A toddler will push a wind-up toy along the floor, and its gears must not feel it. This piece links the axle to the driven wheel. Datum: z = 0 where the axle's end seat begins, z outward.

- Axle seat: 2.6 mm, knurled, 7 mm long.
- Wheel: runs free on the axle; its hub, 7 mm across, ends at z = −0.2. It must be kept on.
- Inside the wheel are 24 ribs with tips at 17 mm radius, 0.8 mm wide, flanks at 60°. They are full height up to z = 3.2. Between them the wall is at about 17.7 mm radius.
- Carry 10 N mm from the spring without slipping, with a good margin.
- Slip below 30 N mm in both directions, many thousands of times.
- 100,000 toys a year, one in each.

I aim for a slip at about 22 N mm, twice what the spring gives. Two opposite arms share it, so the hub isn't pushed sideways.

Each arm is a curved spring 1.1 mm thick and 3 mm wide, on a 15.8 mm radius. It is carried by a spoke, and its nose reaches 17.6 mm. To pass a rib it must bend in by 0.6 mm. Over about 15 mm of free length that strains it by 1.5 × 1.1 × 0.6 / 15² = 0.4%, which acetal stands again and again. Between ribs there is room for the nose without bending the arms, so they hardly creep while the toy is on the shelf.

The nose has a steep hook for driving and a long ramp for when the wheel leads. The real torque depends on friction and has to be tested.

The hub is pressed on the axle over nearly the full 7 mm, in a 2.56 mm hole, and its end face keeps the wheel on. It is moulded in one piece, with no separate springs.

The model, in CadQuery:

```python
"""Wheel clutch. Two springy arms hook the drive cup's ribs along. They click over them at about 22 N mm, twice the motor's most, and ride over them
on their ramps at about as much when the wheel leads: a toy that is pushed by hand can't load its gears beyond that. The hub keeps the wheel on."""

import math
import cadquery as cq

DRAFT = 0.6
SLOPE = math.tan(math.radians(DRAFT))
PLAY = 0.2  # running clearance of moulded pieces
LEAD = 0.3  # lead-in of holes and pegs
CUP_HUB = 7
TIP_PRESS = 2.56
TIP_L = 7
CLUTCH_R, CLUTCH_T, CLUTCH_H, CLUTCH_SPAN, CLUTCH_SPOKE = 15.8, 1.1, 3, 58, 2.6
CLUTCH_NOSE = ((16.6, -11), (17.6, 1.5), (17.6, 4), (15.8, 8))  # radius and angle along its ramp, tip and hook


def polar(radius, angle):
    return radius * math.cos(math.radians(angle)), radius * math.sin(math.radians(angle))


inner, outer, heel = CLUTCH_R - CLUTCH_T / 2, CLUTCH_R + CLUTCH_T / 2, CLUTCH_NOSE[0][1]
spoke_end = CLUTCH_SPAN + math.degrees(math.asin(CLUTCH_SPOKE / outer))
level = cq.Workplane("XY", origin=(0, 0, PLAY))

nose = level.polyline([polar(*p) for p in CLUTCH_NOSE] + [polar(CLUTCH_R, heel)]).close().extrude(CLUTCH_H)
arm = (
    level.moveTo(*polar(inner, heel))
    .threePointArc(polar(inner, (heel + CLUTCH_SPAN) / 2), polar(inner, CLUTCH_SPAN))
    .lineTo(0, 0)
    .lineTo(*polar(CLUTCH_SPOKE, CLUTCH_SPAN + 90))
    .lineTo(*polar(outer, spoke_end))
    .threePointArc(polar(outer, (heel + spoke_end) / 2), polar(outer, heel))
    .close()
    .extrude(CLUTCH_H)
    .edges("|Z")
    .edges(cq.selectors.NearestToPointSelector((*polar(inner, CLUTCH_SPAN), PLAY + CLUTCH_H / 2)))
    .fillet(1.5)
    .union(nose)
)

# the hub, with a drafted collar above and below
collar, top = CUP_HUB / 2 - 0.3, PLAY + CLUTCH_H
hub = (
    cq.Workplane("XZ")
    .polyline(
        [
            (0, 0),
            (collar - SLOPE * PLAY, 0),
            (collar, PLAY),
            (CUP_HUB / 2, PLAY),
            (CUP_HUB / 2, top),
            (collar, top),
            (collar - SLOPE * (TIP_L - top), TIP_L),
            (0, TIP_L),
        ]
    )
    .close()
    .revolve(360, (0, 0), (0, 1))
)

clutch = (
    hub.union(arm)
    .union(arm.rotate((0, 0, 0), (0, 0, 1), 180))
    .cut(cq.Workplane("XY").circle(TIP_PRESS / 2).extrude(TIP_L))
    .faces("<Z")
    .edges(cq.selectors.RadiusNthSelector(0))
    .chamfer(LEAD)
)

result = clutch
```
